- Job: upper clamp for a multirotor's four arms, and deck for its electronics. Datum: craft centre, x aft, y sideways, in mm.
- Arm roots lie below at 45 degrees, out to radius 63. M3 screws come up at (±19.8, ±33.9) and (±39.6, ±39.6).
- Board-stack screws, M3, come up at (±15.25, ±15.25).
- M3 posts stand at (±33.9, ±19.8) and (116, ±16), screwed from below.
- Video transmitter: M2 on a 25.5 square centred at x = 80.
- A 7.6 x 8 antenna mast passes at x = 103; a signal harness at x = 56; a 2.5 mm cable tie at (44, ±10.2).
- A camera needs the space ahead of x = -90.
- Load: 1,900 N of compression across x = 0. Heat: up to 28 W from the two power boards above.
- Outdoors, -20 to +40 °C. 1,000 a year.

The plate must clamp, carry compression and conduct heat, so I use 1.5 mm 6061-T6, laser cut and anodised. All features are through-cuts, so it needs no bending or press tool.

Twelve 4.2 mm holes take M3 press nuts for the arm and stack screws. Those screws can then be driven from below while boards cover the top. Posts get 3.3 mm clearance holes.

Four lobes cover the arm roots, and a 42 mm wide deck runs aft to x = 122. There is no nose deck, which leaves the camera its height.

A 22 mm centre window and a 22 x 9 mm slot in each lobe save mass. At x = 0 the plate is 62 mm wide, less the window: 1,900 N / (40 x 1.5 mm²) = 32 MPa.

The mast passes through an 8.9 x 9.5 mm opening, and the harness through one of 14 x 20 mm.

The part in build123d (millimetres):

```python
"""Middle plate."""

import math
from build123d import *

M2_CLEAR, M3_CLEAR = 2.4, 3.3
PRESS_NUT_HOLE = 4.2
ROOT_HALF = 16
SHEET_T = 1.5
ROOT_END = 46
CLAMP_R, CLAMP_T, OUTER_CLAMP_R, LOBE_END, LOBE_HALF, WAIST = 38, 10, 56, 63, 6, 31
TIE_T = 1
BODY_END = 122
BODY_HALF = 21
END_POST_X, END_POST_Y = 116, 16
HUB_WINDOW_D, LOBE_WINDOW = 22, (22, 9)
DECK_WINDOWS = [(56, 14, 20)]
STACK = 30.5  # the standard 30.5 x 30.5 stack, M3
CAN_D = 10
CAN_TIE_X = 44
TIE_SLOT = (5, 2.2)
VIDEO_X = 80
VIDEO_PATTERN = 25.5
DIPOLE_X = 103
DIPOLE_HUB = (5, 10, 5)
MAST_W = 8
JAW_T = 1.2
TAIL_D = 4.5


def turned(point, angle):
    """A point of the plan, turned about the origin."""
    c, s = math.cos(math.radians(angle)), math.sin(math.radians(angle))
    return (point[0] * c - point[1] * s, point[0] * s + point[1] * c)


def four(x, y):
    return [(-x, -y), (-x, y), (x, y), (x, -y)]


def both_sides(half):
    """A closed outline from its half on +y."""
    return half + [(x, -y) for x, y in reversed(half) if y]


STACK_HOLES = four(STACK / 2, STACK / 2)
MID_POSTS = four(*turned((CLAMP_R, -CLAMP_T), 45))
CLAMP_HOLES = four(*turned((CLAMP_R, CLAMP_T), 45)) + four(*turned((OUTER_CLAMP_R, 0), 45))
TAIL_POSTS = [(END_POST_X, s * END_POST_Y) for s in (-1, 1)]
VIDEO_HOLES = four(VIDEO_PATTERN / 2, VIDEO_PATTERN / 2)
LOBE = [turned(p, 45) for p in ((ROOT_END, -ROOT_HALF), (LOBE_END, -LOBE_HALF), (LOBE_END, LOBE_HALF), (ROOT_END, ROOT_HALF))]
LOBE_ROOT = WAIST - ROOT_HALF * math.sqrt(2)
CAN_TIE_Y = CAN_D / 2 + TAIL_D + 0.2


def hub_outline(nose, tail):
    """Four lobes over the arm roots, and a deck that runs so far ahead and astern; 0 for none."""
    def side(end):
        return [(end, BODY_HALF), (LOBE[0][0], BODY_HALF), *LOBE[1:], (LOBE_ROOT, WAIST)] if end else [(WAIST, LOBE_ROOT), *LOBE, (LOBE_ROOT, WAIST)]
    with BuildSketch() as plan:
        Polygon(*both_sides(side(tail) + [(-x, y) for x, y in side(nose)[::-1]]), align=None)
        fillet(plan.vertices(), 5)
        Circle(HUB_WINDOW_D / 2, mode=Mode.SUBTRACT)
        with PolarLocations(CLAMP_R, 4, 45):
            SlotOverall(*LOBE_WINDOW, mode=Mode.SUBTRACT)
    return plan.sketch


with BuildPart() as plate:
    with BuildSketch():
        add(hub_outline(0, BODY_END))
        with Locations(*STACK_HOLES, *CLAMP_HOLES):
            Circle(PRESS_NUT_HOLE / 2, mode=Mode.SUBTRACT)
        with Locations(*MID_POSTS, *TAIL_POSTS):
            Circle(M3_CLEAR / 2, mode=Mode.SUBTRACT)
        with Locations(*[(VIDEO_X + x, y) for x, y in VIDEO_HOLES]):
            Circle(M2_CLEAR / 2, mode=Mode.SUBTRACT)
        with Locations(*[(CAN_TIE_X, s * (CAN_TIE_Y + TIE_T / 2)) for s in (1, -1)]):
            SlotOverall(*TIE_SLOT, mode=Mode.SUBTRACT)
        with Locations((DIPOLE_X, 0)):  # the receiver antenna's mast goes down through here
            RectangleRounded(DIPOLE_HUB[0] + 2 * JAW_T + 1.5, MAST_W + 1.5, 1, mode=Mode.SUBTRACT)
        for x, length, width in DECK_WINDOWS:
            with Locations((x, 0)):
                RectangleRounded(length, width, 4, mode=Mode.SUBTRACT)
    extrude(amount=SHEET_T)

result = plate.part
```
